This eye joins the top of a hydraulic cylinder's rod to the body of our scrap grab. Seven per grab, 210 a year.

Pin axis as datum:

- Bush for the 50 mm pin: 60 mm outside, 45 mm long, pressed into the eye.
- Ears on the body leave 48 mm between them, centred on the eye.
- Below, the eye meets a flat steel collar, 76 mm square, whose face is 110 mm from the axis and square to the rod.
- A flange lies 65 mm above the axis, and the body's shell 80 mm inboard.

The cylinder swings between 22° and 36° from upright. It pushes with 126 kN at every bite. If the grab is dropped on one tooth, the rod pulls with 302 kN. The joint to the collar must stand up to years of bites.

The eye is 45 mm thick, as long as the bush, so it leaves 1.5 mm to each ear. Such plate is flame cut, from S355 because the foot is welded.

The pull is greatest beside the bore. A nose of 50 mm radius leaves 20 mm of steel on each side of the 60 mm seat: 302 kN over 2 × 20 × 45 mm is 168 MPa. The same radius clears the flange above by 15 mm.

From the nose the sides run tangent to a foot 66 mm wide, which stays inside the 76 mm collar and leaves room for the weld.

A fillet round a square foot would leave a crack-like gap under it. So the foot's two end edges are bevelled by 12 mm, and the weld reaches into the section there. That alone is not enough for years of bites: with square long edges, 42 × 45 mm between the bevels, nearly two thirds of the foot, would stay an open gap. So the long edges are bevelled too, by 21 mm each, which leaves a root 3 mm thick between them. The foot is welded right through, with the root gouged out from the second side. A bite then puts 126 kN on 66 × 45 mm of weld, or 42 MPa, which it bears millions of times. The seat for the bush is bored after welding, when the steel has stopped moving.

CAD program (OpenSCAD, mm):

```openscad
// Rod eye.

$fn = 180;

EYE_BUSH = [50, 60, 45];
EYE_T = 45;
ROD_EYE = [50, 110, 66];  // nose radius, length, foot
HEAD_BEVEL = 12;
LONG_BEVEL = 21;  // on the foot's long edges; the root of 3 between them is gouged out and welded through
eps = 0.01;

function polar(centre, radius, angle) = centre + radius * [cos(angle), sin(angle)];

function bearing(a, b) = atan2(b[1] - a[1], b[0] - a[0]);

// The direction of the radii to the line that touches two circles on the left of the way from a to b.
function tangent(a, ra, b, rb) = bearing(a, b) + acos((ra - rb) / norm(b - a));

// A round nose at the origin, with straight sides to a foot whose corners are bevelled.
module nosed_outline(nose, length, foot, bevel) {
    corner = [foot / 2, -length];
    angle = tangent([0, 0], nose, corner, 0);
    side = [
        corner - [bevel, 0],
        polar(corner, bevel, angle + 90),
        polar([0, 0], nose, angle)
    ];
    hull() {
        circle(nose);
        polygon(side);
        mirror([1, 0]) polygon(side);
    }
}

module eye(nose, length, foot, bevel) {
    difference() {
        linear_extrude(EYE_T) nosed_outline(nose, length, foot, bevel);
        translate([0, 0, -eps]) cylinder(d = EYE_BUSH[1], h = EYE_T + 2 * eps);
    }
}

// Cuts the foot's lower long edge at 45 degrees.
module long_bevel(nose, length) {
    rotate([90, 0, 90])
        linear_extrude(2 * nose, center = true)
            polygon([
                [-length - eps, -eps],
                [-length + LONG_BEVEL + eps, -eps],
                [-length - eps, LONG_BEVEL + eps]
            ]);
}

difference() {
    eye(ROD_EYE[0], ROD_EYE[1], ROD_EYE[2], HEAD_BEVEL);
    long_bevel(ROD_EYE[0], ROD_EYE[1]);
    translate([0, 0, EYE_T]) mirror([0, 0, 1]) long_bevel(ROD_EYE[0], ROD_EYE[1]);
}
```
